This is one half of the round hub of a thrown toy with six ball handles; eight screws close it against the other half at z = 0, each 42.8 mm along and 17.5 mm beside an in-plane arm axis. From the hub's centre, arms with 26 mm roots enter along ±X, ±Y and +Z, with 42 mm collars seated at 46.4 mm and 22 mm wide lugs reaching 16.5 mm radius just inside 43.2 mm. It also takes a 31.4 mm start button along (1, 1, 1), a 14 mm power button at 135° on the joint, a 27 mm speaker at that bearing tilted 42.5° from +Z, a board on three points at 36 mm radius and z = 12, and a tray of three AA cells at z = 23.5 under a hatch toward −Y. A 42.4 mm ring seats round the start button at 46.3 mm from the centre. Two screws at x = ±20 mm and z = 36 hold a plate that keeps the +Z arm from turning, two more at z = 23.5 hold the speaker's clamp, and an eye between the hatch and the −Y arm takes a wrist strap. A 450 N push across a handle at 97 mm loads its socket; 50,000 a year, used dry.

The push bends a socket with 450 × 50.6 = 22.8 N m and pulls one lug with about 655 N. Local peaks come near the yield of PC-ABS, so the material is PC-ABS rather than weaker ABS, and a drop test must confirm it.

The moulded skin is 2.5 mm thick, and 3.1 to 3.2 mm under the collars. Cheeks 3 mm wide stiffen the four flats on the joint and hold the lugs' sides. The pole arm has a shaped hole that its lugs pass before a quarter turn, inside a stiffening ring. The half holes on the joint are 0.04 mm tight on the roots, so the closing screws clamp them.

Everything leaves along Z. The cavity forms the hatch's recess, cavity and core together form the slanted start hole, and the speaker's seat has 45° flanks. Only the underside of a small eye needs a slide. Spigots on the eight posts and three lips locate the other half.

The part in CadQuery (millimetres):

```python
"""Hub front."""

from math import cos, radians, sin, sqrt, tan
import cadquery as cq

HUB_R = 51
DRAFT = 0.6  # degrees, on walls, ribs and pins
SLOPE = 2  # degrees, on round flanges and ledges that lie along the pull
RIB = 1.5
FIT = 0.15  # play a side between mouldings
CRUSH = 0.04  # how tight each face is that holds an arm or a ball without play
FAR = 60  # beyond every wall
POST_R, PILOT_R, CLEAR_R = 2.8, 1.03, 1.45
SPIGOT_R, SPIGOT_H = 2.1, 1.8  # the spigots take the shear along a seam
SMALL_POST_R = 2.3
SMALL_PILOT_R = 0.87
HUB_WALL = 2.5
HUB_IN = HUB_R - HUB_WALL
SEAT = 46.4  # the flats under the collars
SEAT_WALL, SEAT_PAD = 3.1, 8  # the wall under a collar; the width of the pads that a collar rests on
SEAT_IN = SEAT - SEAT_WALL
EYE_R, EYE_HOLE_R, EYE_OUT, EYE_Z, EYE_H = 4, 2, 46.2, 21.6, 2.4  # for a wrist strap, between the hatch and collar E
LIP, LIP_H, LIP_ARC = 1.1, 1.5, 32
HUB_SCREW_OUT, HUB_SCREW_SIDE, HUB_PILOT_DEPTH = 42.8, 17.5, 15
ROOT_R, ROOT_BORE, ROOT_END = 13, 9.6, 40
LUG_R, LUG_HALF, LUG_FILLET, LUG_CORNER = 16.5, 11, 0.8, 2
LUG_ROOM_R, HOLE_CHAMFER = LUG_R + 0.3, 0.5  # the room for a lug
POLE_IN = SEAT_IN - (ROOT_R + LUG_FILLET) * tan(radians(DRAFT))  # a pole's wall is as thick as the drafted walls are where the lugs bear
CHEEK_W, CHEEK_IN, ARCH_IN = 3, 41, 42.3  # they stiffen the flats on the seam against the lugs' pull
POLE_RING_W, POLE_RING_IN = 2.4, 36  # the same on the poles
COLLAR_RELIEF_R = 19
LOCK_SCREW_X = 20
LOCK_TOP = POLE_RING_IN
LOCK_PILOT_END = 44.4
BOARD = 1.6
MAIN_Z = 12
MAIN_SCREW_R = 36
MAIN_PILOT_DEPTH, MAIN_TIE_Z = 14, 18  # a rib ties each post to the wall, above the lugs
START_SEAT = 46.3
START_IN = START_SEAT - HUB_WALL
BEZEL_R = 15.7
START_SCREW_X = 18.3
POWER_BEARING = 135
POWER_CAP_R = 7
POWER_RIM_R = 10
POWER_RIM_TOP = 51.7
POWER_FLANGE_R, POWER_SEAT, POWER_BOARD_TOP = 8.2, 47.6, 43.4
POWER_BOARD_HALF = 8.5
POWER_EAR_X = 11.5
POWER_EAR_HALF = 3
POWER_RIB, POWER_BACKING, POWER_SLOT = 2, 2.3, BOARD + 0.25
GRILLE_TILT, GRILLE_RING_R, GRILLE_RING_W, GRILLE_RING_DEPTH = 42.5, 10.2, 1.6, 0.35
SLOT_W, SLOT_PITCH, SLOT_LENGTHS = 1, 3.3, (8, 11.5, 14, 11.5, 8)
SPEAKER_R = 13.5
SPEAKER_FACE = 46.5
SPEAKER_H = 6
SPEAKER_EDGE = 0.5
SPEAKER_SEAT_H = 1.7
CLAMP_SCREW_X = 18.5
CLAMP_TOP = 23.5
FOAM = 2
FOAM_SQUEEZE = 0.65
CLAMP_FACE = SPEAKER_FACE - SPEAKER_H - FOAM + FOAM_SQUEEZE
HATCH_IN = 22.9
HATCH_OUT = 42.8
HATCH_ARC = 52
HATCH_CORNER = 4
TAB_R, TAB_CIRCLE, TAB_BEARING = 4.4, 35.7, 60  # the far tab mirrors the near one
HATCH_GAP = 0.2
HATCH_FOOT = 25.5
CELL_MIDDLE = -8.8
CELL_STEP = 27.8
CELL_BEARINGS = [CELL_MIDDLE + k * CELL_STEP for k in (-1, 0, 1)]
TRAY_TOP = 23.5
TRAY_SCREW_CIRCLE, TRAY_SCREW_BEARING = 30, 70
BAY_WALL, BAY_OPENING = 1.6, (23.4, 39.6, 51.5)  # inner and outer radius, half arc
SIGN_CIRCLE, SIGN_L, SIGN_W, SIGN_DEPTH = 41.2, 2.4, 0.7, 0.3  # the pole that points out, moulded beside each cell to IEC 62115


def on_arc(radius, bearing):
    return radius * sin(radians(bearing)), -radius * cos(radians(bearing))


def at(x, y=0, z=0):
    return cq.Location((x, y, z))


def turn(angle, axis=(0, 0, 1)):
    return cq.Location((0, 0, 0), axis, angle)


def facing(z_dir, x_dir):
    return cq.Location(cq.Plane((0, 0, 0), x_dir, z_dir))


def put(part, *places):
    """Copies of a part, one at each place."""
    return cq.Workplane().newObject([part.val().moved(place) for place in places])


def slope(run, angle=SLOPE):
    return abs(run) * tan(radians(angle))


def height(sphere_r, r):
    return sqrt(sphere_r**2 - r**2)


ARMS = {  # in the hub; Z points out along each arm
    "A": facing((0, 1, 0), (0, 0, 1)),
    "B": facing((0, 0, 1), (-1, 0, 0)),
    "C": facing((1, 0, 0), (0, 0, 1)),
    "D": facing((-1, 0, 0), (0, 0, 1)),
    "E": facing((0, -1, 0), (0, 0, 1)),
}
SEAM_ARMS = "ACDE"
QUARTERS = [turn(90 * k) for k in range(4)]
START = facing((1, 1, 1), (-1, 1, 0))
POWER = turn(POWER_BEARING) * facing((1, 0, 0), (0, 1, 0))
SPEAKER = turn(POWER_BEARING) * turn(GRILLE_TILT, (0, 1, 0)) * turn(-90)
CLAMP = turn(POWER_BEARING - 90) * at(0, CLAMP_FACE * sin(radians(GRILLE_TILT)))
HUB_SCREWS = [quarter * at(HUB_SCREW_OUT, side * HUB_SCREW_SIDE) for quarter in QUARTERS for side in (1, -1)]
MAIN_SCREWS = [turn(bearing) * at(MAIN_SCREW_R) for bearing in (0, 90, 180)]
LOCK_SCREWS = [at(LOCK_SCREW_X), at(-LOCK_SCREW_X)]
HATCH_SCREWS = [at(*on_arc(TAB_CIRCLE, side * TAB_BEARING)) for side in (-1, 1)]
TRAY_SCREWS = [at(*on_arc(TRAY_SCREW_CIRCLE, side * TRAY_SCREW_BEARING)) for side in (-1, 1)]


def turned(*points):
    """A round part about Z, from the (radius, z) points of its profile."""
    return cq.Workplane("XZ").polyline(points).close().revolve(360, (0, 0), (0, 1))


def pin(r, z0, z1, draft=DRAFT):
    """A round boss or core pin: radius r at z0, growing by the draft toward z1."""
    return turned((0, z0), (r, z0), (r + slope(z1 - z0, draft), z1), (0, z1))


def rib(length, width, z0, z1, draft=DRAFT):
    """A rib or slot: length x width at z0, growing by the draft toward z1."""
    more = 2 * slope(z1 - z0, draft)
    return (
        cq.Workplane("XY")
        .workplane(offset=z0)
        .rect(length, width)
        .workplane(offset=z1 - z0)
        .rect(length + more, width + more)
        .loft(ruled=True)
    )


def band(edge, root, z0, z1):
    """A round flange or ledge: z0 to z1 at its free edge, and thicker toward its root."""
    more = slope(root - edge)
    return turned((edge, z0), (root, z0 - more), (root, z1 + more), (edge, z1))


def above():
    """All that lies above the XY plane."""
    return cq.Workplane("XY").box(4 * FAR, 4 * FAR, 2 * FAR, centered=(True, True, False))


def sector(inner, outer, half_arc, corner_in, corner_out):
    """A ring sector about -Y, with round corners."""
    outline = (
        cq.Workplane("XY")
        .moveTo(*on_arc(outer, -half_arc))
        .threePointArc(on_arc(outer, 0), on_arc(outer, half_arc))
        .lineTo(*on_arc(inner, half_arc))
        .threePointArc(on_arc(inner, 0), on_arc(inner, -half_arc))
        .close()
    )
    return (
        cq.Sketch()
        .face(outline.val())
        .vertices(">Y")
        .fillet(corner_in)
        .reset()
        .vertices("<X or >X")
        .fillet(corner_out)
        .reset()
    )


def screw_post_ends(depth):
    """The spigot of a screw post, and its pilot hole."""
    return pin(SPIGOT_R, 0, -SPIGOT_H, -SLOPE), pin(PILOT_R, -SPIGOT_H, depth, -DRAFT)


def hub_body(inset=0, seat=SEAT, pole=SEAT):
    """Half the hub as one solid, with the collars' flats; inset moves the skin inward."""
    return (
        rib(2 * seat, 2 * seat, 0, pole, -DRAFT)
        .intersect(cq.Workplane("XY").sphere(HUB_R - inset))
        .cut(put(above(), START * at(0, 0, START_SEAT - inset)))
    )


def seat_pads():
    """They make up for the draft of the flats on the seam, so that each collar's rim lies square."""
    out = at(SEAT - 1 + slope(COLLAR_RELIEF_R - ROOT_BORE, DRAFT))
    pads = put(rib(2, SEAT_PAD, ROOT_BORE, FAR / 2, -DRAFT), *(quarter * out for quarter in QUARTERS))
    return pads.intersect(cq.Workplane("XY").sphere(HUB_R - 0.1))


def strap_eye():
    return (
        pin(EYE_R, EYE_Z, EYE_Z + EYE_H, -SLOPE)
        .faces(">Z")
        .edges()
        .fillet(EYE_H / 3)
        .cut(pin(EYE_HOLE_R, EYE_Z, EYE_Z + EYE_H, SLOPE))
        .translate((0, -EYE_OUT, 0))
    )


def power_rim():
    land, foot = POWER_CAP_R + 1, height(HUB_R, POWER_RIM_R)
    return turned(
        (0, HUB_IN),
        (2 * POWER_RIM_R - land, HUB_IN - 1),
        (2 * POWER_RIM_R - land, 2 * foot - POWER_RIM_TOP),
        (land, POWER_RIM_TOP),
        (0, POWER_RIM_TOP + slope(land)),
    )


def root_chamfer():
    """On the inner edge of a neck's hole; it clears the lugs' fillet, and leads them in."""
    return pin(ROOT_R - 0.2, POLE_IN + HOLE_CHAMFER + 0.35, POLE_IN - 1, 45)


def lug_arch():
    """A pad inside a flat on the seam, which spans from cheek to cheek over the lug."""
    pad = rib(2 * (SEAT_IN - ARCH_IN), 2 * LUG_HALF + 1, ROOT_BORE, FAR / 2).translate((SEAT_IN, 0, 0))
    return pad.cut(put(pin(LUG_ROOM_R, 0, FAR, 0), turn(90, (0, 1, 0))))


def seam_holes():
    """The holes on the seam: four in which the hub's screws clamp the necks' roots, and one for the power cap."""
    necks = put(pin(ROOT_R - CRUSH, ROOT_END - 1, 2 * FAR, 0), *(ARMS[name] for name in SEAM_ARMS))
    return necks.add(put(pin(POWER_CAP_R + 0.25, POWER_SEAT - 1, 2 * FAR, 0), POWER))


def hub_room():
    """The inside of a hub half, less the ribs and bosses that both halves have."""
    slot_x, board_back = POWER_BOARD_HALF + FIT + POWER_RIB / 2, POWER_BOARD_TOP - BOARD
    room = hub_body(HUB_WALL, SEAT_IN, POLE_IN)
    room = room.cut(put(band(POWER_RIM_R + 2, 0, POWER_SEAT + slope(POWER_RIM_R + 2 - POWER_FLANGE_R), FAR), POWER))
    room = room.union(put(root_chamfer(), *ARMS.values()))
    # the lugs wedge between cheeks, which keep the necks from turning
    room = room.cut(put(lug_arch(), *QUARTERS))
    cheeks = [quarter * at(SEAT_IN, side * (LUG_HALF - CRUSH + CHEEK_W / 2)) for quarter in QUARTERS for side in (1, -1)]
    room = room.cut(put(rib(2 * (SEAT_IN - CHEEK_IN), CHEEK_W, 0, FAR / 2), *cheeks))
    # ring round the pole arm's lugs
    ring = pin(LUG_ROOM_R + POLE_RING_W, POLE_RING_IN, SEAT, SLOPE).cut(pin(LUG_ROOM_R, POLE_RING_IN, SEAT, -SLOPE))
    room = room.cut(ring)
    # slotted ribs for the power board
    board_ribs = [turn(POWER_BEARING) * at(HUB_IN, side * slot_x) for side in (1, -1)]
    room = room.cut(put(rib(2 * (HUB_IN - board_back + POWER_BACKING), POWER_RIB, 0, FAR / 2), *board_ribs))
    board_slot = rib(POWER_SLOT, 2 * POWER_EAR_X, POWER_EAR_HALF + FIT, 0)
    room = room.union(put(board_slot, turn(POWER_BEARING) * at(board_back + POWER_SLOT / 2)))
    return room.cut(put(pin(SMALL_POST_R, LOCK_TOP, HUB_R), *LOCK_SCREWS))


def hub_shell(room):
    """A hub half round its room, with the holes for the arms and the power cap."""
    hole = (  # bayonet hole for the pole arm
        cq.Workplane("XY")
        .workplane(offset=POLE_IN)
        .circle(LUG_R + FIT)
        .extrude(SEAT - POLE_IN)
        .intersect(cq.Workplane("XY").box(2 * (LUG_HALF + FIT), FAR, 2 * FAR))
        .edges("|Z")
        .fillet(LUG_CORNER)
        .union(cq.Workplane("XY").workplane(offset=POLE_IN).circle(ROOT_R + CRUSH).extrude(SEAT - POLE_IN))
    )
    return (
        put(power_rim(), POWER)
        .intersect(above())
        .union(hub_body())
        .union(seat_pads())
        .cut(room)
        .cut(seam_holes())
        .cut(hole)
        .cut(put(pin(SMALL_PILOT_R, LOCK_TOP, LOCK_PILOT_END, -DRAFT), *LOCK_SCREWS))
    )


def seam_lips():
    """The lips that locate the hub halves, in the three quarters where no button sits on the seam."""
    lip = (
        cq.Workplane("XZ")
        .polyline([(HUB_IN, -LIP_H), (HUB_IN + LIP, -LIP_H), (HUB_IN + LIP, 0), (HUB_IN, 0)])
        .close()
        .revolve(LIP_ARC, (0, 0), (0, 1))
    )
    return put(lip, *(turn(POWER_BEARING + 90 * k - LIP_ARC / 2) for k in (1, 2, 3)))


def hatch_prism(grow, bottom):
    """The hatch's outline, grown all round and drafted from the collar's flat down to bottom."""
    outline = cq.Workplane("XY").placeSketch(sector(HATCH_IN, HATCH_OUT, HATCH_ARC, 0.8, HATCH_CORNER)).extrude(-1)
    for side in (-1, 1):
        tab = (
            cq.Workplane("XY")
            .center(*on_arc(TAB_CIRCLE, side * (TAB_BEARING - 8)))
            .slot2D(4 * TAB_CIRCLE * sin(radians(4)) + 2 * TAB_R, 2 * TAB_R, side * (TAB_BEARING - 4))
            .extrude(-1)
        )
        outline = outline.union(tab)
    return (
        outline.faces(">Z")
        .wires()
        .toPending()
        .offset2D(grow, "intersection")
        .extrude(SEAT + 1 - bottom, combine=False, taper=DRAFT)
        .rotate((0, 0, 0), (0, 1, 0), 180)
        .translate((0, 0, SEAT + 1))
    )


def start_hole():
    """The hole for the start bezel, with two notches for the start ring's bosses."""
    base = cq.Workplane("XY").workplane(offset=START_IN)
    notches = base.rect(2 * (START_SCREW_X + SMALL_POST_R + FIT), 2 * (SMALL_POST_R + FIT)).extrude(HUB_WALL)
    hole = cq.Workplane("XY").workplane(offset=START_IN).circle(BEZEL_R + FIT).extrude(HUB_WALL).union(notches)
    return put(hole, START)


def grille_slots():
    slots, tilt = cq.Workplane("XY").newObject([]), radians(GRILLE_TILT)
    for k, length in enumerate(SLOT_LENGTHS):
        across = (k - len(SLOT_LENGTHS) // 2) * SLOT_PITCH
        middle = height(HUB_R, across)
        place = turn(POWER_BEARING) * at(middle * sin(tilt), across, middle * cos(tilt))
        slots = slots.add(put(rib(length * cos(tilt), SLOT_W - 0.15, -10, 8), place))
    return slots


def speaker_seat():
    """A ring whose inner flank centres the speaker; both flanks lie at 45 degrees, to leave the mould."""
    crest_r, crest_z = SPEAKER_R - SPEAKER_EDGE + SPEAKER_SEAT_H, SPEAKER_FACE - SPEAKER_SEAT_H
    return turned((crest_r, crest_z), (crest_r + 0.8, crest_z), (crest_r + 4.3, crest_z + 3.5), (crest_r - 3.5, crest_z + 3.5))


spigot, pilot = screw_post_ends(HUB_PILOT_DEPTH)
clamp_posts = [CLAMP * at(side * CLAMP_SCREW_X) for side in (1, -1)]
ring_round = (GRILLE_RING_W**2 / 4 + GRILLE_RING_DEPTH**2) / (2 * GRILLE_RING_DEPTH)
ring_out = (HUB_R + ring_round - GRILLE_RING_DEPTH) / HUB_R

main_tie = rib(2 * (SEAT - MAIN_SCREW_R), RIB, MAIN_TIE_Z, HUB_R).translate((SEAT - MAIN_SCREW_R, 0, 0))
room = (
    hub_room()
    .cut(put(speaker_seat(), SPEAKER))
    .cut(hatch_prism(HATCH_GAP + BAY_WALL, TRAY_TOP))
    .cut(put(pin(POST_R, 0, FAR / 2), *HUB_SCREWS))
    .cut(put(pin(POST_R, TRAY_TOP, HUB_R), *TRAY_SCREWS))
    .cut(put(pin(SMALL_POST_R, CLAMP_TOP, HUB_R), *clamp_posts))
    .cut(put(pin(SMALL_POST_R, MAIN_Z, HUB_R), *MAIN_SCREWS))
    .cut(put(main_tie, *MAIN_SCREWS))
)
eye = strap_eye().cut(cq.Workplane("XY").sphere(HUB_R - 1))
hub = (
    hub_shell(room)
    .union(eye)
    .union(seam_lips())
    .union(put(spigot, *HUB_SCREWS))
    .cut(put(pilot, *HUB_SCREWS))
    .cut(put(pin(SMALL_PILOT_R, MAIN_Z, MAIN_Z + MAIN_PILOT_DEPTH, -DRAFT), *MAIN_SCREWS))
    .cut(start_hole())
)

# Grille
grille_ring = cq.Workplane(obj=cq.Solid.makeTorus(GRILLE_RING_R * ring_out, ring_round, cq.Vector(0, 0, 0), cq.Vector(0, 0, 1)))
hub = (
    hub.cut(grille_slots())
    .cut(put(grille_ring, SPEAKER * at(0, 0, height(HUB_R, GRILLE_RING_R) * ring_out)))
    .cut(put(pin(SMALL_PILOT_R, CLAMP_TOP, CLAMP_TOP + 11, -DRAFT), *clamp_posts))
)

# Battery bay
bay_opening = cq.Workplane("XY").workplane(offset=TRAY_TOP).placeSketch(sector(*BAY_OPENING, 2, 3)).extrude(HATCH_FOOT - TRAY_TOP)
hub = (
    hub.cut(hatch_prism(HATCH_GAP, HATCH_FOOT))
    .cut(bay_opening)
    .cut(put(pin(CLEAR_R, TRAY_TOP, HATCH_FOOT, 20), *HATCH_SCREWS))  # funnels that lead the screws to their nuts
)
for k, bearing in enumerate(CELL_BEARINGS):
    sign = cq.Workplane("XY").rect(SIGN_L, SIGN_W).extrude(-SIGN_DEPTH)
    if k != 1:
        sign = sign.union(cq.Workplane("XY").rect(SIGN_W, SIGN_L).extrude(-SIGN_DEPTH))
    hub = hub.cut(put(sign, at(*on_arc(SIGN_CIRCLE, bearing), HATCH_FOOT) * turn(bearing)))
hub = hub.cut(put(pin(PILOT_R, TRAY_TOP, TRAY_TOP + 14, -DRAFT), *TRAY_SCREWS))

result = hub
```
